In a 460 V motor's stator, each of 36 slots needs insulation between the copper winding, at up to 266 V to earth, and the earthed steel core; that is 72,000 pieces a year. The core is 110 mm long; seen from its axis, a slot runs from 48.5 mm radius, where it is 4.4 mm wide behind a 2.4 mm mouth, to a round bottom of 3.3 mm radius centred at 61 mm, and it must hold 44 enamelled wires of 0.95 mm. A separate wedge closes the winding toward the mouth with its legs inside this part, the end turns begin 4 mm beyond each core face, and the insulation must stand class F heat, 155 °C, and varnish.

Stamped slot edges can cut through enamel, so a continuous sheet must separate wire and steel. Aramid paper stands 155 °C and takes varnish. It is cut on a steel-rule die and formed hot into a U that follows the slot.

At 0.25 mm the paper sees 266 / 0.25 = 1.1 kV per mm. It takes about 9 of the slot's 86 mm², which leaves ample room for the 31 mm² of copper.

The U is closed at the slot's round bottom and open toward the bore, so the coils can be put in. Its legs reach the full way to 48.5 mm radius, where the lips beside the narrow mouth keep them in, and the wedge's legs lap inside them so that no wire meets bare steel at the joint.

The liner is 116 mm long. It stands 3 mm out of each end of the core, which keeps the wires off the sharp end edges and lengthens the surface path to earth, and it stops 1 mm short of the end turns.

CAD program (OpenSCAD, mm):

```openscad
// Slot liner.

$fn = 96;

CORE_L = 110;
SLOTS = 36;
SLOT_FOOT = 48.5;
SLOT_CENTRE = 61;
SLOT_R = 3.3;
LINER = 0.25;
LINER_OUT = 3;
SLOT_LEAN = 180 / SLOTS;
eps = 0.01;

// A round on +x whose sides run to x = end, between teeth of even width.
module u_shape(centre, r, end, lean = SLOT_LEAN) {
    side = [centre - r * sin(lean), r * cos(lean)];
    toe = [end, side[1] - (side[0] - end) * tan(lean)];
    steps = $fn / 2;
    arc = [
        for (i = [0 : steps])
            let (a = (90 + lean) * (1 - 2 * i / steps))
            [centre + r * cos(a), r * sin(a)]
    ];
    polygon(concat([toe], arc, [[toe[0], -toe[1]]]));
}

translate([0, 0, -LINER_OUT])
    linear_extrude(height = CORE_L + 2 * LINER_OUT)
        difference() {
            u_shape(SLOT_CENTRE, SLOT_R, SLOT_FOOT);
            u_shape(SLOT_CENTRE, SLOT_R - LINER, SLOT_FOOT - eps);
        }
```
